- Holds five ultrasonic rangers behind the windows of a robot's end cover: three look straight ahead, two look 45° to the sides.
- Datum: midway between two M4 threads in the deck, which are at y = ±35. x runs ahead, and z up from the deck.
- All five axes are level at z = 23.3. The straight ones are at y = −70, 0 and 70. The slanted ones pass through x = 32.7, y = ±137.1.
- A tube leads from each window back toward its ranger. The straight tubes end at x = 30.0, the slanted ones 26.2 mm behind the point given above.
- Ranger: M18×1 body, 25 g, nose 12 mm ahead of its seat, 24 mm hexagon and nut. The nose should stop about 2 mm short of its tube.
- Damp air, no direct rain.
- 300 a year.

Five light sensors in a fan suit one folded sheet. The rangers weigh 125 g together, so 1.9 mm 5052 is stiff enough, and laser and brake make it without tooling.

The main wall stands at x = 16, which puts the straight noses at 28, 2 mm short of their tubes. At y = ±97 the wall folds back by 45° into two wings 32 mm long. Each has its hole about halfway along, so a 24 mm nut seats on flat metal. The wings give the slanted rangers the same distance to their tubes.

The holes are 18.4 mm. The wall ends 16 mm above their centres, just over the nut's corner radius of 13.9. A foot folds back under the main wall, with two 4.5 mm holes for the deck's screws. It stops 15 mm short of each corner so that its bend stays clear of the wings' bends.

CAD program (CadQuery, mm):

```python
"""Sonar bracket, drawn in the robot's coordinates: the brief's datum lies at x = 270, y = 0, z = 370.66."""

import math
import cadquery as cq

THIN, MID, THICK, STEEL_T = 1.9, 3.04, 4.76, 2.66  # sheet gauges
BEND_R = {THIN: 2, MID: 4, THICK: 6, STEEL_T: 3}  # inside radius by gauge
FOAM_GAP = 2
CLEAR = {3: 3.4, 4: 4.5, 5: 5.5, 6: 6.6, 8: 9}
WALL_TOP = 362
FRAME_TOP = WALL_TOP + THICK
DECK_Z = FRAME_TOP + FOAM_GAP
DECK_TOP = DECK_Z + THIN
SKIRT_X, SKIRT_Y, SKIRT_Z = 364, 197, 354
CREST_X, CREST_Y, CREST_Z = 284, 120, 443
SONAR_Z, SONAR_Y, SONAR_D = 394, 70, 18
HORN_BEVEL = math.degrees(math.atan2(SKIRT_X - CREST_X, CREST_Z - SKIRT_Z))
SONAR_WALL_X, SONAR_WALL_Y, SONAR_WING, SONAR_TOP, SONAR_FOOT = 286, 97, 32, 410, 24
SONAR_SCREWS = [(270, -35), (270, 35)]


def wing_sonar():
    """Centre of the sonar hole on the +y wing, square behind the middle of the cover's corner facet."""
    rise = (SONAR_Z + MID * math.sin(math.radians(HORN_BEVEL)) - SKIRT_Z) / (CREST_Z - SKIRT_Z)
    cover_x = SKIRT_X + (CREST_X - SKIRT_X) * rise
    cover_y = SKIRT_Y + (CREST_Y - SKIRT_Y) * rise
    x = (SONAR_WALL_X + SONAR_WALL_Y + cover_x - cover_y) / 2
    return x, SONAR_WALL_X + SONAR_WALL_Y - x


def make_sonar_bracket():
    run = SONAR_WING / math.sqrt(2)
    skew = THIN / math.sqrt(2)
    knee = DECK_TOP + BEND_R[THIN] + THIN
    inner_x = SONAR_WALL_X - THIN

    # where the bends meet the flat wall and the wings
    setback = (BEND_R[THIN] + THIN) * math.tan(math.radians(22.5))
    flat_y = SONAR_WALL_Y - setback
    bend_x = SONAR_WALL_X - setback / math.sqrt(2)
    bend_y = SONAR_WALL_Y + setback / math.sqrt(2)
    tip_x, tip_y = SONAR_WALL_X - run, SONAR_WALL_Y + run

    # wall with its two wings
    wall = (
        cq.Workplane("XY", origin=(0, 0, knee))
        .moveTo(tip_x, -tip_y)
        .lineTo(bend_x, -bend_y)
        .tangentArcPoint((SONAR_WALL_X, -flat_y), relative=False)
        .lineTo(SONAR_WALL_X, flat_y)
        .tangentArcPoint((bend_x, bend_y), relative=False)
        .lineTo(tip_x, tip_y)
        .lineTo(tip_x - skew, tip_y - skew)
        .lineTo(bend_x - skew, bend_y - skew)
        .tangentArcPoint((inner_x, flat_y), relative=False)
        .lineTo(inner_x, -flat_y)
        .tangentArcPoint((bend_x - skew, skew - bend_y), relative=False)
        .lineTo(tip_x - skew, skew - tip_y)
        .close()
        .extrude(SONAR_TOP - knee)
    )

    # foot, bent up into the wall
    half = SONAR_WALL_Y - 15
    heel_x = inner_x - BEND_R[THIN]
    foot = (
        cq.Workplane("XZ", origin=(0, half, 0))
        .moveTo(SONAR_WALL_X - SONAR_FOOT, DECK_TOP)
        .lineTo(heel_x, DECK_TOP)
        .tangentArcPoint((SONAR_WALL_X, knee), relative=False)
        .lineTo(SONAR_WALL_X, knee + 1)
        .lineTo(inner_x, knee + 1)
        .lineTo(inner_x, knee)
        .tangentArcPoint((heel_x, DECK_TOP + THIN), relative=False)
        .lineTo(SONAR_WALL_X - SONAR_FOOT, DECK_TOP + THIN)
        .close()
        .extrude(2 * half)
    )
    bracket = wall.union(foot)

    # sonar holes
    sonars = (
        cq.Workplane("YZ", origin=(SONAR_WALL_X, 0, SONAR_Z))
        .pushPoints([(-SONAR_Y, 0), (0, 0), (SONAR_Y, 0)])
        .circle((SONAR_D + 0.4) / 2)
        .extrude(-THIN)
    )
    bracket = bracket.cut(sonars)
    x, y = wing_sonar()
    for s in (-1, 1):
        wing = cq.Plane(origin=(x, s * y, SONAR_Z), xDir=(0, 0, 1), normal=(1, s, 0))
        bracket = bracket.cut(cq.Workplane(wing).circle((SONAR_D + 0.4) / 2).extrude(-THIN))

    # screw holes in the foot
    screws = (
        cq.Workplane("XY", origin=(0, 0, DECK_TOP))
        .pushPoints(SONAR_SCREWS)
        .circle(CLEAR[4] / 2)
        .extrude(THIN)
    )
    return bracket.cut(screws)


result = make_sonar_bracket()
```
